Each track of a 180 kg robot runs over five rollers between its two main wheels. This plate lies flat on the hull's side and holds the inner ends of the rollers' axles. A cover ties their outer ends together.

Datum: the line through the main wheels' axles, midway between them; x along the hull, y up.

- Axles, 20 mm across at the foot with M8 threads: (±205, 71), (0, 51) and (±119, −51).
- Behind the three upper axles the hull's 5 mm wall can be drilled and reached from inside. Behind the two lower ones lies the edge of the hull's floor.
- Main wheels with belts sweep 117 mm round (±371, 0); keep that open for cleaning.
- The belt's teeth run 100 mm above and below the datum.
- Thickness: less than 10 mm.
- Balanced on an edge, a lower roller carries 900 N.
- Mud and water. One plate should fit either side; 100 a year.

The two lower axles set the problem: no screw can reach them through the hull. So the plate must carry them from the three upper ones, whose M8 screws pass through wall and plate together. The lower two get screws countersunk into the plate's hull side, which lets it lie flat.

An 8 mm plate of 6061-T6 takes an M8 countersink and stays inside the 10 mm allowed. It is laser cut, then drilled, and its edges are broken.

It is 192 mm high, 4 mm inside the belt's teeth at top and bottom. The ends are cut to a 138 mm radius round the wheels' axles, 21 mm clear of the belts.

Three slots, 70 mm wide, take out metal between the axles. They save 0.53 kg a plate and leave ribs of at least 16 mm between them. The outline is symmetrical from end to end, so the same plate fits left and right.

CAD program (OpenSCAD, mm):

```openscad
// Track inner plate.

$fn = 96;

CLEAR = 9;         // clearance hole for M8
SUNK_HEAD = 2.24;  // ISO 10642: head diameter per mm of thread
BELT_PITCH = 14;
BELT_LAND = 1.4;
BELT_TOOTH = 5.5;
WHEEL_TEETH = 48;
TRACK_TEETH = 154;
WHEEL_R = WHEEL_TEETH * BELT_PITCH / (2 * PI);
WHEELBASE = (TRACK_TEETH - WHEEL_TEETH) * BELT_PITCH / 2;
REAR_X = -WHEELBASE / 2;
FRONT_X = WHEELBASE / 2;
COVER_X = 256;
COVER_H = 192;
COVER_RELIEF = 138;
INNER_T = 8;
ROAD_D = 98;
RETURN_D = 58;
ROAD_X = 119;
RETURN_X = 205;
INNER_WINDOWS = [[0, -38, 150], [-108, 38, 124], [108, 38, 124]];  // lighten the inner plate: middle and length
INNER_WINDOW_W = 70;
RUN_R = WHEEL_R - BELT_LAND - BELT_TOOTH;  // the rollers run on the belt's teeth
ROLLERS = [
    [-RETURN_X, RUN_R - RETURN_D / 2],
    [RETURN_X, RUN_R - RETURN_D / 2],
    [0, RUN_R - ROAD_D / 2],
    [-ROAD_X, ROAD_D / 2 - RUN_R],
    [ROAD_X, ROAD_D / 2 - RUN_R]
];
CORNER_R = 8;
eps = 0.01;

// 45 degree countersink, open at z = 0 and narrowing upwards
module countersink(m, above = eps) {
    mouth = SUNK_HEAD * m + 2 * above;
    translate([0, 0, -above])
        cylinder(h = (mouth - m) / 2, r1 = mouth / 2, r2 = m / 2);
}

module slot(length, width) {
    hull()
        for (side = [-1, 1])
            translate([side * (length - width) / 2, 0])
                circle(d = width, $fn = 192);
}

module track_plate() {
    difference() {
        offset(r = CORNER_R) offset(delta = -CORNER_R)
            difference() {
                square([2 * COVER_X + 80, COVER_H], center = true);
                for (x = [REAR_X, FRONT_X])
                    translate([x, 0])
                        circle(COVER_RELIEF, $fn = 360);
            }
        for (p = ROLLERS)
            translate(p)
                circle(d = CLEAR);
    }
}

difference() {
    linear_extrude(INNER_T)
        difference() {
            track_plate();
            for (w = INNER_WINDOWS)
                translate([w[0], w[1]])
                    slot(w[2], INNER_WINDOW_W);
        }
    for (i = [3, 4])
        translate(ROLLERS[i])
            countersink(8);
}
```
